At the end of a robot arm, a suction cup lifts parts of up to 500 g at 50 kPa below the room's pressure. This fitting joins the cup to the arm and to its air hose. Above it is a 7 mm steel plunger with an M5 thread, 8 mm deep; the plunger is solid beyond that and turns 145° each way. The hose comes from the side on a barbed fitting with an M3 thread 3 mm long, which seals with a ring on a flat face. Below hangs a soft silicone cup. Its bore is 4.8 mm over the first 6 mm and then widens to 7, and it must come off by hand when worn but stay on in use. Make 100 a year.

The barb needs a flat to seal on, and the M5 thread needs a spanner. Hexagon bar, 10 mm across flats, gives both, so the stem is turned from it in C360 brass. Brass cuts cleanly at these small threads, and nickel plating keeps it bright.

On top is an M5 stud, 6 mm long, with a 3.9 mm relief at its root so that the hexagon seats fully on the plunger. Below, a 5 mm neck fills the cup's 4.8 mm bore tightly. A 7 mm collar under it holds the cup, and a 1 mm chamfer helps to stretch the cup over.

Air is drawn from the cup up a 2.5 mm bore, and leaves for the hose by a cross hole, tapped M3. The bore stops 3 mm below the hexagon's top, so the plunger's thread needs no sealing. The cross hole runs through both flats; the barb takes one end, and a plug closes the other.

The model, in build123d:

```python
"""Air stem."""

from build123d import *

STEM_TOP = -59
STEM_LOW = -67
STEM_FLATS = 10
PORT_Z = (STEM_TOP + STEM_LOW) / 2
STEM_NECK, STEM_COLLAR, STEM_END = 6, 7, STEM_LOW - 8  # the cup is stretched over a collar
STEM_STUD = (5, 6)
STEM_RELIEF = (3.9, 1.5)
CUT = Mode.SUBTRACT
SIDE = Plane.XZ


def rounds(d, start, end, at=((0, 0),), mode=Mode.ADD, on=Plane.XY):
    with Locations(*[on.location * Pos(*p, (start + end) / 2) for p in at]):
        Cylinder(d / 2, abs(end - start), mode=mode)


def holes(d, start, end, at=((0, 0),), on=Plane.XY):
    rounds(d, start, end, at, CUT, on)


def prism(sketch, start, end, mode=Mode.ADD, on=Plane.XY, taper=0):
    extrude(on.offset(start) * sketch, end - start, dir=on.z_dir, taper=taper, mode=mode)


def hexagon(flats):
    with BuildSketch() as s:
        RegularPolygon(flats / 2, 6, major_radius=False)
    return s.sketch


def top_edges(builder, axis=Axis.Z, end=-1):
    return builder.faces().sort_by(axis)[end].outer_wire().edges()


(d, long), (root, wide) = STEM_STUD, STEM_RELIEF
with BuildPart() as p:
    prism(hexagon(STEM_FLATS), STEM_LOW, STEM_TOP)
    rounds(root, STEM_TOP, STEM_TOP + wide)
    rounds(d, STEM_TOP + wide, STEM_TOP + long)
    rounds(5, STEM_END, STEM_LOW)
    rounds(STEM_COLLAR, STEM_END, STEM_LOW - STEM_NECK)
    chamfer(top_edges(p), 0.5)
    chamfer(top_edges(p, end=0), 1)
    holes(2.5, STEM_END, PORT_Z + 1)
    holes(3, -STEM_FLATS / 2, STEM_FLATS / 2, [(0, PORT_Z)], SIDE)

result = p.part
```
